- Mount for the propeller motor in the nose of a drone; one each, 150 a year.
- Datum: the nose skin's front edge on the motor's axis; distances run aft.
- Skin: round inside and widening aft. A part with a 0.15 mm glue gap may have a radius of 24.2 mm at the edge and 26.9 mm at 6 mm aft.
- Motor: sits behind the mount, its face at 6 mm. It has four M4 threads, 7 mm deep, on a 30 mm circle, and four 9 mm air holes on a 33 mm circle midway between them. A 12 mm collar turns on the axis and passes forward.
- Spinner: 49.6 mm across, turning 2 mm ahead of the edge. Cooling air enters through this gap.
- Loads: about 35 N of forward pull, 1.3 N m of torque, motor heat.

The part is round, carries heat and needs a true face for the motor, so I turn it from 6061-T6 bar and drill it on the mill.

It is 6 mm thick, and its rim is a cone from 24.2 mm radius in front to 26.9 mm behind. The propeller pulls forward, so it draws the cone into the narrowing skin and presses the glue line rather than peeling it.

The 14 mm bore leaves 1 mm round the turning collar. Four 10 mm vents line up with the motor's air holes. Together they open 314 mm², as much as the gap behind the spinner, pi x 49.6 x 2 = 312 mm², so the plate does not throttle the air.

The M4 heads sit in 8 mm counterbores 2.5 mm deep. A 2.2 mm button head then lies below the face and stays clear of the spinner.

The model, in CadQuery:

```python
"""Firewall. Carries the cruise motor."""

import cadquery as cq

CLEAR = {2: 2.4, 2.5: 2.9, 3: 3.4, 4: 4.5, 5: 5.5}
FIREWALL_T, FIREWALL_R, FIREWALL_SEAT, CRUISE_PCD = 6, (24.2, 26.9), 2.5, 30
FIREWALL_BORE = 14
FIREWALL_VENTS = 33
VENT_D = 10

wall = (
    cq.Workplane("XZ")
    .polyline([
        (FIREWALL_BORE / 2, 0),
        (FIREWALL_R[0], 0),
        (FIREWALL_R[1], FIREWALL_T),
        (FIREWALL_BORE / 2, FIREWALL_T),
    ])
    .close()
    .revolve(360, (0, 0, 0), (0, 1, 0))
    .faces("<Z").workplane(origin=(0, 0, 0))
    .polarArray(CRUISE_PCD / 2, 45, 360, 4)
    .cboreHole(CLEAR[4], 8, FIREWALL_SEAT)
    .faces(">Z").workplane(origin=(0, 0, 0))
    .polarArray(FIREWALL_VENTS / 2, 0, 360, 4)
    .hole(VENT_D)
)

result = wall
```
